Pulling a padlock tab forward by 11 mm must lock a switch shaft in its off position only, and this part, screwed to the tab's back, does the locking. Measured forward from the end of the shaft's bush, against which it rests, the shaft has a 9.8 mm round neck up to 5.5 and then a 14.5 mm head with two flats 10 apart up to 14, level only at off; lid walls beside the tab stop the part's front at 13. The tab's back is 10 wide and 24 high, centred 43 mm left of the shaft's axis, with 2.2 mm screws 6.5 above and below centre; the part goes on from the left with the shaft already in place, a hand may force the shaft with 3.5 N m, and 5,000 are made a year.

At rest the part should surround the neck, and drawn forward it should straddle the flats. A flat fork does both: 2 mm C45, stamped, hardened to 44 HRC so that the flats' edges do not dent it, and blackened.

The mouth is 10.3 wide, 0.15 clear of each flat, and open to the right so that it slides onto the shaft. After 3.5 mm of travel it meets the head. Away from off, the round of the head blocks it. Fully drawn, it lies between 11 and 13, well on the flats. It reaches 1.5 past the tab's left edge to catch the lid's wall.

Forcing the shaft puts 3.5 N m / 10.5 mm = 330 N on a prong. The prongs taper from 9.8 deep at the root to 4.8, and the root sees about 135 N/mm². The screws, 13 apart, take some 270 N each, so that joint needs a test.

The model, in CadQuery:

```python
"""Lock fork. X = 0 is the shaft. Drawn forward, it takes the shaft's flats, which it meets only with the switch off."""

import cadquery as cq

SIDES = (-1, 1)
SMALL_CLEAR = 2.5
SHAFT_X = 68
LOCK_FLATS = 10
TAB_X = (20, 30)
TAB_HALF = 12
HEAD_DIA = 14.5
FORK_THICK = 2
FORK_SCREW_Y = 6.5


def mirrored(points):
    """An outline that is symmetric about X, from its upper half."""
    return [*points, *[(x, -y) for x, y in reversed(points) if y]]


left, mouth = TAB_X[0] - SHAFT_X - 1.5, LOCK_FLATS / 2 + 0.15
fork = (
    cq.Workplane("XY")
    .polyline(mirrored([(left, TAB_HALF), (-22, TAB_HALF), (-8, TAB_HALF + 3), (10, 10), (10, mouth), (-HEAD_DIA / 2 - 0.6, mouth)]))
    .close()
    .extrude(FORK_THICK)
    .edges("|Z")
    .fillet(1)
    .faces(">Z")
    .workplane(origin=(0, 0, 0))
    .pushPoints([(sum(TAB_X) / 2 - SHAFT_X, side * FORK_SCREW_Y) for side in SIDES])
    .hole(SMALL_CLEAR)
)

result = fork
```
